Tools for a small pneumatic press have a 16 mm shank 25 mm long and weigh up to 3 kg; this part holds them at the ram's lower end, and also clamps a link against the ram's shoulder. Measured down from the link's underside, the ram's M12 × 1.25 stud has thread from 2.65 mm to its end at 16.65 mm, and it is tightened to 30 N m; with the ram down, that underside is 135.65 mm above the table, and at least 80 mm must stay free under the part. About 300 a year go to workshops where tools are changed by hand among dust and chips, and each stroke sends up to 2,240 N from the tool up into the ram.

The holder joins a plain shank to a threaded stud, so it is a turned piece with a bore at each end. The lower one is 16 H7 and 25 mm deep, to hold the shank straight. The upper 17 mm is tapped M12 × 1.25. The stud ends 0.35 mm short of the tool bore, so the shank rests on the step between the bores, at 2,240 / 88 = 25 MPa, and never on the stud.

The total of 42 mm leaves 94 mm above the table. The 26 mm diameter gives a 5 mm wall, enough for six turns of the M5 screw that clamps the shank near its middle. A close-fitting shank would trap air, so a 3 mm hole vents the bore near its closed end.

Two flats 22 mm apart take the spanner. They lie beside the thread, clear of the tool bore, so tightening does not squeeze it. C45 bears the load and repeated tool changes, and chrome on the outside resists rust and handling.

The part in FreeCAD (millimetres):

```python
"""Tool holder. Its lower end, where the tool goes in, is z = 0; z runs up, and the link's underside is at z = 42."""

import FreeCAD as App
import Part
from FreeCAD import Vector

PX = Vector(1, 0, 0)
NX = Vector(-1, 0, 0)
SIDES = (-1, 1)
M5 = 5
M12 = 12
EDGE = 0.5  # usual chamfer
HOLDER_D = 26
HOLDER_L = 42
TOOL_SCREW_Z = 12
TOOL_BORE, TOOL_DEPTH = 16, 25  # 16 H7 for the tool's shank
HOLDER_FLATS, HOLDER_FLATS_L, TOOL_VENT_D, TOOL_VENT_Z = 22, 11, 3, 23

holder = Part.makeCylinder(HOLDER_D / 2, HOLDER_L)
holder = holder.cut(Part.makeCylinder(M12 / 2, HOLDER_L))  # tapped for the ram
holder = holder.cut(Part.makeCylinder(TOOL_BORE / 2, TOOL_DEPTH))

# Inner and outer rims at both ends
rims = [e for e in holder.Edges
        if abs(e.CenterOfMass.z) < 1e-4 or abs(e.CenterOfMass.z - HOLDER_L) < 1e-4]
holder = holder.makeChamfer(EDGE, rims)

holder = holder.cut(Part.makeCylinder(M5 / 2, HOLDER_D, Vector(0, 0, TOOL_SCREW_Z), NX))
holder = holder.cut(Part.makeCylinder(TOOL_VENT_D / 2, HOLDER_D, Vector(0, 0, TOOL_VENT_Z), PX))  # vents the bore

for s in SIDES:
    y = s * (HOLDER_FLATS + HOLDER_D) / 2 - HOLDER_D / 2
    corner = Vector(-HOLDER_D / 2, y, HOLDER_L - HOLDER_FLATS_L)
    holder = holder.cut(Part.makeBox(HOLDER_D, HOLDER_D, HOLDER_FLATS_L, corner))  # spanner flats

result = holder
Part.show(result)
```
